- One layer of a servo motor's stator core, 96 mm long, which is also the outside of the motor.
- Volume: 1.92 million a year.
- Datum: shaft axis. The end castings are 126 mm square, corners recessed to 39 mm from the axis with a 10 mm root radius and 6 mm edge radii. The core must be flush with the rear one; draft brings the front one in by 0.5 mm a side where it meets the core.
- Rotor: 70.8 mm across, six poles, 0.85 T in the gap, 2.3 mWb a pole, 3000 rpm.
- Winding: three phases, 18 coils, each of 17 turns of two 0.85 mm wires, drawn in from the bore; film 0.25 mm thick lines each slot.
- Four M5 screws pass at (55, 31.5) and its quarter turns. An 8 mm pin enters each end at (-31.5, -55).
- The layers must hold together as one block for winding, with nothing standing proud of the sides.

The field alternates at 150 Hz, so the core is made of insulated electrical steel, M400-50A, 0.5 mm thick. At nearly two million a year a progressive die punches it.

Eighteen coils have 36 sides, so there are 36 slots, two to each pole and phase. The bore is 72 mm, which leaves 0.6 mm round the rotor. Teeth are parallel and 3.3 mm wide: 0.85 x 6.28 / 3.3 / 0.97 gives 1.7 T. The slots then widen outward to a round bottom at radius 49.4. At the corner recesses 9.8 mm of yoke is left, and half a pole's flux gives 1.25 T there.

The slot mouth is 1.8 mm, wide enough for the 0.85 mm wire to be drawn in.

Four 5.5 mm holes pass the screws. Of four 8 mm holes, one takes the pin and all can serve for stacking. A half-round groove, 0.8 mm deep, in each of two opposite sides takes a weld seam that joins the layers, and keeps it below the surface.

The model, in FreeCAD:

```python
"""Stator sheet."""

import math
import FreeCAD as App
import Part
from FreeCAD import Vector

HALF = 63                        # half the square
NOTCH, NOTCH_R, EDGE_R = 39, 10, 6      # corner recesses: their walls from the axis, root and edge radius
LOBE = (55, 31.5)                        # screw places beside the corner recesses
TIE_HOLES = [(LOBE[0], LOBE[1]), (-LOBE[1], LOBE[0]), (-LOBE[0], -LOBE[1]), (LOBE[1], -LOBE[0])]
SPARE_HOLES = [(-x, y) for x, y in TIE_HOLES]
DOWEL_D = 8
CLEAR = {3: 3.4, 4: 4.5, 5: 5.5}
SHEET_T = 0.5
SLOTS = 36
BORE_D = 72
TOOTH_W, SLOT_MOUTH, SLOT_START, SLOT_END = 3.3, 1.8, 36.8, 47      # SLOT_END: centre of the round slot bottom
GROOVE_R = 0.8                           # weld groove along both sides
SLOT_HALF = 180 / SLOTS
SLOT_R = SLOT_END * math.sin(math.radians(SLOT_HALF)) - TOOTH_W / 2

ORIGIN, Z_AXIS = Vector(0, 0, 0), Vector(0, 0, 1)


def upright_edges(shape):
    return [e for e in shape.Edges if e.BoundBox.ZLength > SHEET_T / 2]


def reach(edge):
    """The larger distance of an upright edge from the axis, along x or y."""
    return max(abs(edge.CenterOfMass.x), abs(edge.CenterOfMass.y))


def outline():
    """The sheet's body: a square with four recessed corners."""
    points = [(HALF, -NOTCH), (HALF, NOTCH), (NOTCH, NOTCH), (NOTCH, HALF),
              (-NOTCH, HALF), (-NOTCH, NOTCH), (-HALF, NOTCH), (-HALF, -NOTCH),
              (-NOTCH, -NOTCH), (-NOTCH, -HALF), (NOTCH, -HALF), (NOTCH, -NOTCH)]
    wire = Part.makePolygon([Vector(x, y, 0) for x, y in points + points[:1]])
    body = Part.Face(wire).extrude(Vector(0, 0, SHEET_T))
    body = body.makeFillet(NOTCH_R, [e for e in upright_edges(body) if reach(e) < NOTCH + 1])
    return body.makeFillet(EDGE_R, [e for e in upright_edges(body) if reach(e) > HALF - 0.01])


def slot_corners():
    """One flank of a slot on +x, parallel to its tooth: where it starts, and where it meets the round bottom."""
    a = math.radians(SLOT_HALF)
    end = (SLOT_END - SLOT_R * math.sin(a), SLOT_R * math.cos(a))
    return (SLOT_START, end[1] - (end[0] - SLOT_START) * math.tan(a)), end


def slot():
    """A slot on +x, with its mouth into the bore."""
    (x0, y0), (x1, y1) = slot_corners()
    xm, ym = BORE_D / 2 - 1.5, SLOT_MOUTH / 2
    points = [(x1, y1), (x0, y0), (x0, ym), (xm, ym), (xm, -ym), (x0, -ym), (x0, -y0), (x1, -y1)]
    flanks = Part.makePolygon([Vector(x, y, 0) for x, y in points])
    bottom = Part.Arc(Vector(x1, -y1, 0), Vector(SLOT_END + SLOT_R, 0, 0), Vector(x1, y1, 0)).toShape()
    return Part.Face(Part.Wire(flanks.Edges + [bottom])).extrude(Vector(0, 0, SHEET_T))


def sheet_blank():
    """What all sheets of the stack share: outline, grooves, and holes for tie screws and stacking pins."""
    groove = Part.makeCylinder(GROOVE_R, SHEET_T, Vector(HALF, 0, 0))
    cutters = [groove, groove.rotated(ORIGIN, Z_AXIS, 180)]
    for x, y in TIE_HOLES:
        cutters.append(Part.makeCylinder(CLEAR[5] / 2, SHEET_T, Vector(x, y, 0)))
    for x, y in SPARE_HOLES:
        cutters.append(Part.makeCylinder(DOWEL_D / 2, SHEET_T, Vector(x, y, 0)))
    return outline().cut(cutters)


# the bore's seam is turned into a slot mouth, so that it splits no tooth
bore = Part.makeCylinder(BORE_D / 2, SHEET_T).rotated(ORIGIN, Z_AXIS, SLOT_HALF)
one_slot = slot()
slots = [one_slot.rotated(ORIGIN, Z_AXIS, SLOT_HALF + i * 360 / SLOTS) for i in range(SLOTS)]
sheet = sheet_blank().cut([bore] + slots)

result = sheet
Part.show(result)
```
